An air motor's rotor drives a tool spindle in line with it. Each has its own pair of bearings, so the two axes never match perfectly. This part joins them, and the motor must pull straight out for service without anything being undone here.

Along the axis, from the rear face of the spindle's lock nut:
- Spindle end: a hexagon, 4.85 mm across flats, its corners turned to 5.5 mm across, from 0 to 5.5.
- Rotor end: the same hexagon, from 6 to 11.5.
- Rotor journal: round, widening from 5.5 mm at 11.5 to 6 mm at 11.8, then 6 mm.
- Rotor bearing, inner ring: from 12.

Torque reaches 0.33 N m at stall; speed reaches 35,000 rpm, with no balancing afterwards. Around it there is a 19.6 mm bore up to 9.5, a 14.5 mm bore up to 11 and an 11 mm one beyond. A mist of oily air passes through. The yearly need is 500.

A plain sleeve with a hexagon right through does all of it. At 5 mm across flats it has 0.15 mm of play on both ends, which takes up the offset between the axes and lets the rotor slide out.

It is 11 mm long in a space of 11.75 mm: the rotor's journal is too thick for the hexagon, and its shoulder meets the bore's chamfer before the sleeve reaches the bearing. Wherever it floats, at least 4 mm of each hexagon stays engaged, and it can't press on both neighbours at once. Chamfers of 0.5 mm in the bore help the rotor find its way in blind.

The outside is 9 mm, which leaves 1.6 mm of wall at the hexagon's corners. At stall the ends' corners, 2.75 mm from the axis, bear on flats 2.5 mm from it. A flat is pushed square to its face, so the lever is √(2.75² − 2.5²) = 1.15 mm, and the six corners share 0.33 N m / 1.15 mm, about 48 N each. The load is small, but the corners hammer at every start, so I use 42CrMo4, hardened and tempered. It is turned, which keeps the outside round and true to the bore for running unbalanced, and the hexagon is broached.

The part in build123d (millimetres):

```python
"""Coupling. Its origin is the middle of its spindle end, drawn 0.25 mm behind the lock nut's rear face; +z points to the rotor.

Stations in the program count from the face of the collet nut at the spindle's front, which puts the lock nut's rear face at 70.
"""

from collections import namedtuple
from math import radians, sin, tan
from build123d import *

MAIN_BEARING = (10, 22, 6)  # 71900, a matched back-to-back set with its preload ground in
MAIN_BEARING_Z = 36.4
SPACER_L = 16.6
BACK_BEARING_Z = MAIN_BEARING_Z + MAIN_BEARING[2] + SPACER_L
LOCK_NUT_Z = BACK_BEARING_Z + MAIN_BEARING[2]
LOCK_NUT = (16, 5)
HEX = 5
SHAFT_HEX_Z = LOCK_NUT_Z + LOCK_NUT[1]
COUPLING_D, COUPLING_L = 9, 11
BODY_D = 70
P = namedtuple("P", "d z c r", defaults=(0, 0))  # corner: diameter, station, chamfer, radius
Turned = namedtuple("Turned", "zero outside inside grooves threads", defaults=((), ()))


def broken(before, corner, after):
    """The points (radius, station) of a corner: itself, the ends of its chamfer, or the ends and middle of its radius."""
    a, p, b = (Vector(q.d / 2, q.z) for q in (before, corner, after))
    if not (corner.c or corner.r):
        return [(p.X, p.Y)]
    u, v = (a - p).normalized(), (b - p).normalized()
    half = radians(u.get_angle(v)) / 2
    back = corner.c or corner.r / tan(half)
    middle = [p + (u + v).normalized() * corner.r * (1 / sin(half) - 1)] if corner.r else []
    return [(q.X, q.Y) for q in (p + u * back, *middle, p + v * back)]


def half_section(piece):
    """The sketch that a turned piece is revolved from, with its chamfers, radii and grooves."""
    rows = [*piece.outside, *piece.inside[::-1]]
    corners = [[(r, z - piece.zero) for r, z in broken(rows[k - 1], row, rows[(k + 1) % len(rows)])] for k, row in enumerate(rows)]
    with BuildSketch(Plane.XZ) as sketch:
        with BuildLine():
            for last, corner in zip(corners[-1:] + corners, corners):
                Line(last[-1], corner[0])
                if len(corner) > 1:
                    (Line if len(corner) == 2 else ThreePointArc)(*corner)
        make_face()
        for g in piece.grooves:
            with Locations((g.d / 2, g.z - piece.zero)):
                Rectangle(BODY_D, g.w, align=(Align.MAX if g.inside else Align.MIN, Align.MIN), mode=Mode.SUBTRACT)
    return sketch.sketch


def ring(zero, d, bore, length, edge=0, bore_edge=0):
    return Turned(zero, [P(d, zero, edge), P(d, zero + length, edge)], [P(bore, zero, bore_edge), P(bore, zero + length, bore_edge)])


COUPLING = ring(SHAFT_HEX_Z + 0.25, COUPLING_D, HEX, COUPLING_L, 0.3, 0.5)

with BuildPart() as coupling:
    revolve(half_section(COUPLING), Axis.Z)
    with BuildSketch():
        RegularPolygon(HEX / 2, 6, major_radius=False)
    extrude(amount=COUPLING_L, mode=Mode.SUBTRACT)

result = coupling.part
```
